- Datum: the outer face of a servo motor's front bearing; heights run from there towards the machine.
- The part clamps that bearing's outer ring (47 across, side face 3.4 wide) and carries a 19 × 35 × 7 lip seal, concentric with the shaft.
- The ring may be up to 0.12 narrow and must still be held. It pushes outward with up to 220 N.
- Housing: bore 53.00 up to 5.5, then a cone to 55 at 7.5. There a flat seat begins, in a recess 79 across. The housing's pilot ends at 12, and nothing may stand beyond it. Round the bearing a steel sleeve lines the bore; it ends 0.5 below the datum.
- Four M4 threads in the seat, 32 from the axis, at 45° to the motor's sides.
- Shaft: 20 across up to 3.5, then 19. A retaining ring on it reaches 27 across and 1.2 high.
- Coolant spray from the machine's side.
- One a motor, 3,000 a year.

It must do three jobs on one axis, so it is turned from 6061 bar, and the seal's bore is cut while the jaws hold the finished spigot.

- The 52.97 spigot centres it in the housing. Its nose presses on the outer ring; inside, a room 41 across clears the retaining ring.
- The flange stands 0.3 off the housing's seat. The screws therefore always clamp the bearing, with 0.18 still open on the narrowest ring.
- Since the flange doesn't touch, it can't seal. An O-ring does, in a groove 2 wide and 1.135 deep in the spigot, below the housing's cone, which leads it in.
- The seal's bore is 7.5 deep, open to the front, with a lead-in. A 2 thick web with a 24 hole stops the seal.
- The flange is 77 across and 4.2 thick, and ends flush with the pilot. The heads of the countersunk screws lie flush with that face.

The part in FreeCAD (millimetres):

```python
"""Bearing keeper. A cap in the flange's recess. Its spigot centres it in the housing's bore, its nose clamps the front bearing's outer ring, and it carries the lip seal. Heights are the motor's: the bearing's outer face, the brief's datum, lies at z = 171, and z rises towards the machine."""

import math
import FreeCAD as App
import Part
from FreeCAD import Vector

FACE_Z = 180
QUARTERS = (0, 90, 180, 270)
LEAD_IN = 0.5
SEAL_LEAD_IN, RING_LEAD_IN = (0.5, 1.5), (1, 2)  # across and along: where the lip seal slides in, and where an O-ring does
PILOT_PLAY = 0.03
CLEARANCE = {3: 3.4, 4: 4.5, 6: 6.6}
PILOT_H = 3
KEEPER_RING = (49.5, 1.5, 1.15, 2)
FRONT_BEARING, FRONT_BEARING_Z = (20, 47, 14, 28.6), 157  # 6204: bore, outside, width, inner ring
FRONT_SLEEVE_D = 53
SLEEVE_LIP = 3
CIRCLIP_Z = FRONT_BEARING_Z + FRONT_BEARING[2]
SEAL_OD = 35
SEAL_Z = 175.5
KEEPER_D, KEEPER_R, KEEPER_ANGLE, KEEPER_HOLE, KEEPER_WALL_Z = 77, 32, 45, 24, 173.5
KEEPER_SEAT_Z = 178.5
KEEPER_M = 4
KEEPER_SINK_D = 9
KEEPER_NIP = 0.3  # its flange stands so far off the housing: the screws clamp the outer ring, even one that is 0.12 narrow
KEEPER_TOP = FACE_Z + PILOT_H


def polar(r, angle, z):
    return Vector(r * math.cos(math.radians(angle)), r * math.sin(math.radians(angle)), z)


def around(r, first, z):
    """Four places on a circle."""
    return [polar(r, first + side, z) for side in QUARTERS]


def profile(*corners):
    """Half a section (radius, z), to be revolved about z."""
    points = [Vector(r, 0, z) for r, z in corners]
    return Part.Face(Part.makePolygon(points + points[:1]))


def ring_groove(spigot_d, joint_z, spigot_h, ring):
    """The floor's radius and the two flanks of an O-ring's groove, in the middle of the length spigot_h above joint_z."""
    middle = joint_z + spigot_h / 2
    return spigot_d / 2 - ring[2], middle - ring[3] / 2, middle + ring[3] / 2


FRONT_SLEEVE = dict(hole=FRONT_BEARING[1] - 2 * SLEEVE_LIP)
KEEPER_UNDER = KEEPER_SEAT_Z + KEEPER_NIP
KEEPER_GROOVE = ring_groove(FRONT_SLEEVE_D, CIRCLIP_Z, KEEPER_SEAT_Z - RING_LEAD_IN[1] - CIRCLIP_Z, KEEPER_RING)


def keeper_lines():
    """The keeper (radius, z): its outside from the nose up, the room in its nose, and the seal's bore from the top down."""
    spigot, rim, room, seal = (FRONT_SLEEVE_D - PILOT_PLAY) / 2, KEEPER_D / 2, FRONT_SLEEVE["hole"] / 2, SEAL_OD / 2
    return ([(spigot - LEAD_IN, CIRCLIP_Z), (spigot, CIRCLIP_Z + LEAD_IN), (spigot, KEEPER_UNDER), (rim, KEEPER_UNDER), (rim, KEEPER_TOP - LEAD_IN), (rim - LEAD_IN, KEEPER_TOP)],
            [(room, CIRCLIP_Z), (room, KEEPER_WALL_Z), (KEEPER_HOLE / 2, KEEPER_WALL_Z)],
            [(seal + SEAL_LEAD_IN[0], KEEPER_TOP), (seal, KEEPER_TOP - SEAL_LEAD_IN[1]), (seal, SEAL_Z), (KEEPER_HOLE / 2, SEAL_Z)])


(outside, room, seal), (floor, low, high) = keeper_lines(), KEEPER_GROOVE
keeper = profile(*outside, *seal, *room[::-1]).revolve(Vector(0, 0, 0), Vector(0, 0, 1), 360)
groove = Part.makeCylinder(KEEPER_R, high - low, Vector(0, 0, low)).cut(Part.makeCylinder(floor, high - low, Vector(0, 0, low)))
keeper = keeper.cut(groove)
for place in around(KEEPER_R, KEEPER_ANGLE, KEEPER_UNDER):
    keeper = keeper.cut(Part.makeCylinder(CLEARANCE[KEEPER_M] / 2, KEEPER_TOP - KEEPER_UNDER, place))
# a 90 degree countersink is as deep as its radius
for place in around(KEEPER_R, KEEPER_ANGLE, KEEPER_TOP - KEEPER_SINK_D / 2):
    keeper = keeper.cut(Part.makeCone(0, KEEPER_SINK_D / 2, KEEPER_SINK_D / 2, place))

result = keeper
Part.show(result)
```
